This cover closes the working end of a 12 mm air cylinder and guides everything that slides. Measure from its outer face and the bore axis, y toward the port side.

- Piston rod, 6 mm, on the axis, in a 6 x 8 x 4 lined bush. Its seal needs a 9.4 x 2.5 mm groove, outside the bush.
- Guide rods, 4 mm, at (8, 8) and (-8, -8), each in two 4 x 5.5 x 4 bushes. A plate ties all three rods together.
- Barrel, 27.5 mm square, with a 14.8 mm register 2.6 mm deep, a 12 x 1 O-ring on its floor, a 2 mm dowel at (-2, 11), and three switch slots to carry through.
- M6 screws at (-8, 8) and (8, -8), heads 8.3 x 8 mm, sunk.
- Cushion ring, 10.4 x 7.2 x 3 mm, bead 11.2 x 0.8 mm, standing 0.9 mm proud.
- M5 port, elbow washer 8.2 mm.

It sees 10 bar, 450 N blows and 0.1 N m of twist.

Three rods tied together bind if their bushes are out of place. The three bush seats and the seal groove are therefore milled in one clamping, from a slice of 6063-T6 profile that is anodised afterwards.

From the outer face inward on the axis come an 8.2 mm lip, 0.8 mm long, the seal groove, and the bush seat, which ends 7.3 mm deep. The 8 mm bush passes the lip, while the lip keeps the seal in. The guide seats are 8.5 mm deep and stop on a shoulder.

The port lies 6 mm from the outer face, so a straight air hole would run into the bush seat. A 1.6 mm hole slants 20° instead, passes about 0.7 mm behind the seat and enters the 7.2 mm gallery round the rod.

The spigot has a 14.74 mm pilot, 1.8 mm long, leaving the O-ring 0.8 mm. The dowel hole takes the twist: 100 N mm / 11.2 mm = 9 N.

CAD program (CadQuery, mm):

```python
"""Front cover. The face that meets the barrel lies on z = 0 and the outer face on z = 10.5; seen from outside, y points up to the port and x to the right."""

import math
import cadquery as cq

SIDE = 27.5
COVER_T = 10.5
PATTERN = 16  # square of the four corner holes
GUIDE_SPOTS = [(PATTERN / 2, PATTERN / 2), (-PATTERN / 2, -PATTERN / 2)]
SCREW_SPOTS = [(-PATTERN / 2, PATTERN / 2), (PATTERN / 2, -PATTERN / 2)]
EDGE = 0.2  # broken edges
LEAD = 0.3  # lead-in of seats and rods
DRILL_POINT = 118
COARSE = {2.5: 0.45, 3: 0.5, 4: 0.7, 5: 0.8, 6: 1}  # ISO metric pitches
FLANK_R = 14  # the sides curve in toward top and bottom
FLANK_STRAIGHT = 14
CORNER_R = 1
SLOT_MOUTH = 5.2  # T-slot for 8 mm series proximity switches
SLOT_W = 6.5
SLOT_FLOOR = 8.4  # from the axis
SLOT_LIP = 11.75  # underside of the lips, from the axis
SLOT_R, SLOT_EDGE_R = 0.5, 0.5  # its corners, and the edges of its mouth, which a lead may lie on
SLOT_SHIFT = 0.6  # toward the guide hole, away from the screw's counterbore
SLOTS = [(0, SLOT_SHIFT), (180, SLOT_SHIFT), (270, -SLOT_SHIFT)]  # direction, shift
TIE_HOLE_D = 6.4  # ISO 273 fine
REGISTER_D, REGISTER_L = 14.8, 2.6  # centres a cover; the O-ring seals on its floor
RING_GAP = 0.8
DOWEL_SPOT = (-2, 11)
SPIGOT_L, SPIGOT_PLAY = 2.5, 0.06  # the play leaves room for the anodising
PILOT_L = REGISTER_L - RING_GAP  # the part of the spigot that fits the barrel's register
NOSE_D = 12.3  # the rest of it carries the O-ring, slightly stretched, and its tip is the piston's hard stop
DOWEL_HOLE_D, DOWEL_HOLE_L = 2.05, 2.5
POCKET_D = 9  # counterbore of a cover screw
POCKET_L = 8.3
PORT_D = 5  # M5 air port
PORT_X = 2
PORT_FROM_END = 6
PORT_THREAD_L = 5
PORT_DRILL_L = 6.3
GALLERY_D = 7.2  # leads the air along the axis and through the cushion
FRONT_GALLERY_L = 5
FRONT_FEED_D = 1.6
FEED_L = 12.5  # from the port face
FEED_TILT, FEED_SHIFT = 20, 0.8  # the air hole slants through the port's mouth and passes 0.7 behind the rod bush's seat
ROD_HOLE_D = 6.4  # ISO 273 fine
GUIDE_HOLE_D = 5
GLAND_D = 9.4  # groove of the rod seal
GLAND_L = 2.5
GLAND_LIP_D = 8.2  # the rod bush goes in through it
GLAND_LIP_L = 0.8
ROD_BUSH_OD, ROD_BUSH_L = 8, 4
ROD_SEAT_LEAD, ROD_SEAT_LEAD_ANGLE = 0.4, 14
GUIDE_BUSH_OD = 5.5
GUIDE_BUSH_SEAT = 8.5
BUSH_LEAD = 0.5
SEAT_LEAD_ANGLE = 30
CUSHION_SEAT_D, CUSHION_SEAT_L = 10.6, 2.1
CUSHION_BEAD_D, CUSHION_BEAD_L = 11.2, 0.8  # snaps into a groove at the floor of its seat


def outline(side):
    """A square with flat top and bottom, whose sides curve in toward them."""
    x, y = side / 2, FLANK_STRAIGHT / 2
    flat = x - FLANK_R + math.sqrt(FLANK_R**2 - (x - y) ** 2)
    half_angle = math.asin((x - y) / FLANK_R) / 2
    mid_x = x - FLANK_R + FLANK_R * math.cos(half_angle)
    mid_y = y + FLANK_R * math.sin(half_angle)
    return (
        cq.Workplane("XY")
        .moveTo(-flat, x)
        .lineTo(flat, x)
        .threePointArc((mid_x, mid_y), (x, y))
        .lineTo(x, -y)
        .threePointArc((mid_x, -mid_y), (flat, -x))
        .lineTo(-flat, -x)
        .threePointArc((-mid_x, -mid_y), (-x, -y))
        .lineTo(-x, y)
        .threePointArc((-mid_x, mid_y), (-flat, x))
        .close()
    )


def slot(side, thickness):
    """What a sensor slot in the +x side takes away."""
    x, mouth, wide = side / 2, SLOT_MOUTH / 2, FLANK_STRAIGHT / 2
    start = SLOT_FLOOR + SLOT_R
    channel = (
        cq.Workplane("XY")
        .center((SLOT_FLOOR + SLOT_LIP) / 2, 0)
        .rect(SLOT_LIP - SLOT_FLOOR, SLOT_W)
        .extrude(thickness)
        .edges("|Z")
        .fillet(SLOT_R)
    )
    opening = (
        cq.Workplane("XY")
        .polyline([(start, -mouth), (x, -mouth), (x, -wide), (x + 1, -wide), (x + 1, wide), (x, wide), (x, mouth), (start, mouth)])
        .close()
        .extrude(thickness)
        .edges(cq.selectors.BoxSelector((x - EDGE, -SLOT_W / 2, -1), (x + EDGE, SLOT_W / 2, thickness + 1)))
        .fillet(SLOT_EDGE_R)
    )
    return channel.union(opening)


def revolved(points):
    """A round piece about the z axis, from its half section: (radius, z)."""
    return cq.Workplane("XZ").polyline(points).close().revolve(360, (0, 0, 0), (0, 1, 0))


def tap_drill(d):
    return round(d - COARSE[d], 2)


def drilled(d, depth, thread=0, thread_depth=0, sink=0):
    """A blind hole down from z = 0 that ends in the drill's point, with its thread and countersink."""
    mouth = (thread or d) / 2
    points = [(0, 0), (mouth + sink, 0), (mouth, -sink)] if sink else [(0, 0), (mouth, 0)]
    if thread:
        points += [(mouth, -thread_depth), (d / 2, -thread_depth)]
    points += [(d / 2, -depth), (0, -depth - d / 2 / math.tan(math.radians(DRILL_POINT / 2)))]
    return revolved(points)


def seat(d, depth, through_d, lead=LEAD, angle=45):
    """A flat-bottomed bore down from the outer face, with its lead-in and the hole through its floor."""
    mouth = d / 2 + lead * math.tan(math.radians(angle))
    floor = COVER_T - depth
    return revolved([(0, COVER_T), (mouth, COVER_T), (d / 2, COVER_T - lead), (d / 2, floor), (through_d / 2, floor), (through_d / 2, 0), (0, 0)])


def in_port_face(hole, z, tilt=0):
    """Puts a hole in the port face."""
    return hole.rotate((0, 0, 0), (1, 0, 0), tilt - 90).translate((PORT_X, SIDE / 2, z))


# A slice of the section, with broken edges
part = (
    outline(SIDE)
    .extrude(COVER_T)
    .edges("|Z and (>Y or <Y)")
    .fillet(CORNER_R)
    .faces("<Z or >Z")
    .edges()
    .chamfer(EDGE)
)
for angle, shift in SLOTS:
    part = part.cut(slot(SIDE, COVER_T).translate((0, shift, 0)).rotate((0, 0, 0), (0, 0, 1), angle))

# Spigot
pilot, nose = (REGISTER_D - SPIGOT_PLAY) / 2, NOSE_D / 2
part = part.union(
    revolved(
        [
            (0, 0),
            (pilot, 0),
            (pilot, -PILOT_L + EDGE),
            (pilot - EDGE, -PILOT_L),
            (nose, -PILOT_L),
            (nose, -SPIGOT_L + EDGE / 2),
            (nose - EDGE / 2, -SPIGOT_L),
            (0, -SPIGOT_L),
        ]
    )
)

# Cushion seat and air gallery
tip = -SPIGOT_L
cushion_floor = tip + CUSHION_SEAT_L
part = part.cut(
    revolved(
        [
            (0, tip),
            (CUSHION_SEAT_D / 2 + EDGE / 2, tip),
            (CUSHION_SEAT_D / 2, tip + EDGE / 2),
            (CUSHION_SEAT_D / 2, cushion_floor - CUSHION_BEAD_L),
            (CUSHION_BEAD_D / 2, cushion_floor - CUSHION_BEAD_L),
            (CUSHION_BEAD_D / 2, cushion_floor),
            (GALLERY_D / 2, cushion_floor),
            (GALLERY_D / 2, tip + FRONT_GALLERY_L),
            (0, tip + FRONT_GALLERY_L),
        ]
    )
)

# Dowel hole
dowel_hole = drilled(DOWEL_HOLE_D, DOWEL_HOLE_L, sink=LEAD)
part = part.cut(dowel_hole.rotate((0, 0, 0), (1, 0, 0), 180).translate((*DOWEL_SPOT, 0)))

# Screw pockets
for x, y in SCREW_SPOTS:
    part = part.cut(seat(POCKET_D, POCKET_L, TIE_HOLE_D, EDGE / 2).translate((x, y, 0)))

# Port and its slanted air passage
port_z = COVER_T - PORT_FROM_END
part = part.cut(in_port_face(drilled(tap_drill(PORT_D), PORT_DRILL_L, PORT_D, PORT_THREAD_L, EDGE), port_z))
part = part.cut(in_port_face(drilled(FRONT_FEED_D, FEED_L), port_z + FEED_SHIFT, FEED_TILT))

# Guide bush seats
for x, y in GUIDE_SPOTS:
    part = part.cut(seat(GUIDE_BUSH_OD, GUIDE_BUSH_SEAT, GUIDE_HOLE_D, BUSH_LEAD, SEAT_LEAD_ANGLE).translate((x, y, 0)))

# Rod hole, rod bush seat and seal groove
gland_floor = COVER_T - GLAND_LIP_L - GLAND_L
bush_mouth = ROD_BUSH_OD / 2 + ROD_SEAT_LEAD * math.tan(math.radians(ROD_SEAT_LEAD_ANGLE))
part = part.cut(
    revolved(
        [
            (0, 0),
            (ROD_HOLE_D / 2, 0),
            (ROD_HOLE_D / 2, gland_floor - ROD_BUSH_L),
            (ROD_BUSH_OD / 2, gland_floor - ROD_BUSH_L),
            (ROD_BUSH_OD / 2, gland_floor - ROD_SEAT_LEAD),
            (bush_mouth, gland_floor),
            (GLAND_D / 2, gland_floor),
            (GLAND_D / 2, gland_floor + GLAND_L),
            (GLAND_LIP_D / 2, gland_floor + GLAND_L),
            (GLAND_LIP_D / 2, COVER_T - LEAD),
            (GLAND_LIP_D / 2 + LEAD, COVER_T),
            (0, COVER_T),
        ]
    )
)

result = part
```
